Background: in each wing panel of an unmanned aircraft, one rib at x = 695 to 698 mm from the centreline ties the spar to the hinge spar that carries the elevon, just inboard of a servo bay.

Requirements, with y aft from the nose and z from the chord plane:
- Skins' inner surface, a fair curve through x = 280, 570 and 1060: leading edge y = 479, 587, 770; trailing edge 949, 959, 976. At 10, 40, 75% chord, heights 20/25/12, 14.5/18/8.5, 9.5/12/5.5; depths 15/19/11, 11/13.5/8, 7/9/5.
- Nose strip: ends at y = 646.
- Spar: 3 mm web at y = 699, swept 19°, half-lapped at z = 2, standing first; 8 x 1.5 caps at both skins.
- Stringers, 4 x 3, cross the upper skin at y = 745, 791, 837 and the lower at 837 only.
- Hinge spar: 6 thick, swept 6°, front face at y = 883.6, with a 4.4 square hole at z = 0.
- Servo lead at y = 806.
- Air load 15 N; 80 a year.

The rib has to place the hinge spar as well as shape the skins. A tenon 4.2 mm high runs 5 mm into the hinge spar's square hole, so the two lock at the right height before the glue sets. It stops short of the spar's rear face and can't touch the elevon.

Laser-cut birch plywood, 3 mm thick, carries 15 N easily and needs no tool. The edge is drawn 0.1 mm inside the skins for glue.

From below, a slot reaches z = 2 and slides over the spar's web. Cap notches open at both edges. Of the stringer notches, three are in the top edge and one in the bottom, since the other lower stringers don't cross here; uncut wood stays there.

Five windows save weight. One is ahead of the spar, four are behind it, with 12 mm posts between them on the stringer lines and 4 to 8 mm of wood along the skins. The servo lead passes through the third one behind the spar.

CAD program (OpenSCAD, mm):

```openscad
// Rib D, drawn from x = 0 to 3; it stands at x = 695 to 698. y and z are the aircraft's.

$fn = 96;
eps = 0.001;

SIDES = [-1, 1];
UPPER = 1;
LOWER = -1;
GLUE = 0.1;  // bond line
PLY = 3;
THICK_PLY = 6;
JOINT_X = 280;
TIP_X = 1060;
ROOT_FRONT = 479;
TIP_FRONT = 770;
POD_BACK = 949;
TIP_BACK = 976;
CHORD_STATIONS = [0.1, 0.4, 0.75];
KINK_X = 570;
KINK = (KINK_X - JOINT_X) / (TIP_X - JOINT_X);
// front, back, then the upper and the lower ordinates, at the joint, the kink and the tip
PANEL_ROWS = [
    [ROOT_FRONT, POD_BACK, 20, 25, 12, 15, 19, 11],
    [ROOT_FRONT + KINK * (TIP_FRONT - ROOT_FRONT), POD_BACK + KINK * (TIP_BACK - POD_BACK), 14.5, 18, 8.5, 11, 13.5, 8],
    [TIP_FRONT, TIP_BACK, 9.5, 12, 5.5, 7, 9, 5],
];
REFLEX = 6.4;
NOSE_LAP = 12;
PIN_Z = 2;
RIB_X = 695;
SPAR_Y = 556;
SPAR_SWEEP = 19;
CAP_WIDTH = 8;
CAP_THICK = 1.5;
CAP_BOND = 0.15;
STRINGER = [4, 3];
STRINGER_PITCH = 46;
STRINGER_LINES = 5;
STRINGERS = [[1, UPPER], [2, UPPER], [3, UPPER], [3, LOWER]];  // line behind the spar, and skin
RIB_LAND = 4.5;
RIB_POST = 6;
RIB_TENON = 4.2;
HINGE_Y = 878;
HINGE_SWEEP = 6;
HINGE_GAP = 1.5;
FAR = 150;  // past every edge of a section
OUTLINE_STEPS = 240;

// A batten through the panel rows, free at both ends
inner_step = KINK_X - JOINT_X;
outer_step = TIP_X - KINK_X;
inner_rate = (PANEL_ROWS[1] - PANEL_ROWS[0]) / inner_step;
outer_rate = (PANEL_ROWS[2] - PANEL_ROWS[1]) / outer_step;
kink_slope = (outer_step * inner_rate + inner_step * outer_rate) / (inner_step + outer_step);
tip_slope = (3 * outer_rate - kink_slope) / 2;

// The section at x, outboard of the kink
function station(x) =
    let (h = outer_step, t = (x - KINK_X) / h)
    (1 + 2 * t) * pow(1 - t, 2) * PANEL_ROWS[1]
    + t * pow(1 - t, 2) * h * kink_slope
    + t * t * (3 - 2 * t) * PANEL_ROWS[2]
    + t * t * (t - 1) * h * tip_slope;

function hinge_y(x, aft = 0) =
    HINGE_Y + (x - KINK_X) * tan(HINGE_SWEEP) + aft / cos(HINGE_SWEEP);

// One ordinate's share of the fullness at the chord fraction s
function share(s, i, h) =
    let (a = CHORD_STATIONS[i], b = CHORD_STATIONS[(i + 1) % 3], c = CHORD_STATIONS[(i + 2) % 3])
    h / (sqrt(a) * (1 - a)) * (s - b) / (a - b) * (s - c) / (a - c);

// A point on the inside of a skin; t is the root of the chord fraction.
function inside(x, t, side) =
    let (
        row = station(x),
        first = side == UPPER ? 2 : 5,
        s = t * t,
        fullness = share(s, 0, row[first]) + share(s, 1, row[first + 1]) + share(s, 2, row[first + 2]),
        y = row[0] + s * (row[1] - row[0]),
        hinge = hinge_y(x)
    )
    [x, y, side * (GLUE / 2 + t * (1 - s) * fullness)
           + REFLEX * pow(max((y - hinge) / (row[1] - hinge), 0), 3)];

function normal(x, t, side) =
    let (
        along = inside(x + 0.5, t, side) - inside(x - 0.5, t, side),
        n = cross(along, inside(x, t + 0.001, side) - inside(x, t - 0.001, side))
    )
    n / norm(n) * side;

function chord_t(x, y) =
    let (row = station(x))
    sqrt(min(max((y - row[0]) / (row[1] - row[0]), 0), 1));

function skin_z(x, y, side, out = 0) =
    let (t = chord_t(x, y))
    inside(x, t, side)[2] + (out == 0 ? 0 : out / normal(x, t, side)[2]);

// The spar, or a line of stringers behind it.
function spar_y(x, line = 0) =
    SPAR_Y + (x - JOINT_X) * tan(SPAR_SWEEP) + line * STRINGER_PITCH;

// The outer face of a spar cap.
function spar_z(x, side) = skin_z(x, spar_y(x), side, -CAP_BOND);

// Where a skin's lap on the leading edge strip ends.
function lap_t(x, side) =
    let (
        row = station(x),
        aft = pow((row[1] - row[0]) * normal(x, 0, side)[1], 2),
        up = pow(inside(x, 0.1, side)[2] / 0.1, 2)
    )
    sqrt((sqrt(up * up + 4 * aft * NOSE_LAP * NOSE_LAP) - up) / (2 * aft));

// Half the opening in one plate for another of that width that crosses it at a slant.
function crossing(width, thick, sweep) = (width / cos(sweep) + thick * tan(sweep)) / 2;

function hinge_spar_front(x) = hinge_y(x, -HINGE_GAP - THICK_PLY);

// One edge of the rib, clear of the skin on both faces of the plate
function rib_edge(x, thick, back, front, side) = [
    for (i = [0 : OUTLINE_STEPS])
        let (y = front + (back - front) * i / OUTLINE_STEPS)
        [y, side * min(side * skin_z(x + thick, y, side, -GLUE), side * skin_z(x, y, side, -GLUE))]
];

// What fits between the skins of a plate from x to x + thick, drawn in (y, z).
module rib_outline(x, thick, back, front) {
    top = rib_edge(x, thick, back, front, UPPER);
    bottom = rib_edge(x, thick, back, front, LOWER);
    polygon(concat(top, [for (i = [OUTLINE_STEPS : -1 : 0]) bottom[i]]));
}

// A rectangle by its edges.
module window(u0, u1, v0, v1, radius = 0) {
    translate([min(u0, u1), min(v0, v1)])
        if (radius > 0)
            offset(r = radius) offset(delta = -radius)
                square([abs(u1 - u0), abs(v1 - v0)]);
        else
            square([abs(u1 - u0), abs(v1 - v0)]);
}

// The opening for a bonded plate, tab or block with these edges.
module slot(u0, u1, v0, v1) {
    window(min(u0, u1) - GLUE, max(u0, u1) + GLUE, min(v0, v1) - GLUE, max(v0, v1) + GLUE);
}

module spar_notches(x, thick) {
    y = spar_y(x + thick / 2);
    web = crossing(PLY, thick, SPAR_SWEEP);
    cap = crossing(CAP_WIDTH + 0.4, thick, SPAR_SWEEP);
    slot(y - web, y + web, -FAR, PIN_Z - GLUE);
    for (side = SIDES)
        slot(y - cap, y + cap, spar_z(x + thick, side) - side * (CAP_THICK + 0.2), side * FAR);
}

module stringer_notches(x) {
    half = crossing(STRINGER[0] + 0.6, PLY, SPAR_SWEEP);
    for (place = STRINGERS) {
        y = spar_y(x + PLY / 2, place[0]);
        side = place[1];
        slot(y - half, y + half, skin_z(x + PLY, y, side, -STRINGER[1] - 0.4), side * FAR);
    }
}

// The top or bottom of a window, a land's width inside the skin
function window_edge(x, y0, y1, side) =
    round(side * (min(side * skin_z(x + PLY, y0 + 4, side), side * skin_z(x + PLY, y1 - 4, side)) - RIB_LAND));

// A window in a rib, if the section is deep enough for one.
module lightening(x, y0, y1) {
    top = window_edge(x, y0, y1, UPPER);
    bottom = window_edge(x, y0, y1, LOWER);
    if (top - bottom >= 4)
        window(y0, y1, bottom, top, min((top - bottom) / 2 - 0.5, 6));
}

x = RIB_X;
front = ceil(max([for (side = SIDES) inside(x + PLY, lap_t(x + PLY, side), side)[1]])) + 1;  // behind the leading edge strip
back = hinge_spar_front(x);

rotate([90, 0, 90])
    linear_extrude(PLY)
        difference() {
            union() {
                rib_outline(x, PLY, back, front);
                window(back - 1, back + THICK_PLY - 1, -RIB_TENON / 2, RIB_TENON / 2);
            }
            spar_notches(x, PLY);
            stringer_notches(x);
            lightening(x, front + 10, spar_y(x) - 9);
            for (line = [0 : STRINGER_LINES]) {
                y0 = spar_y(x + PLY / 2, line) + RIB_POST;
                y1 = spar_y(x + PLY / 2, line + 1) - RIB_POST;
                if (y1 < back - RIB_POST)
                    lightening(x, y0, y1);
            }
        }
```
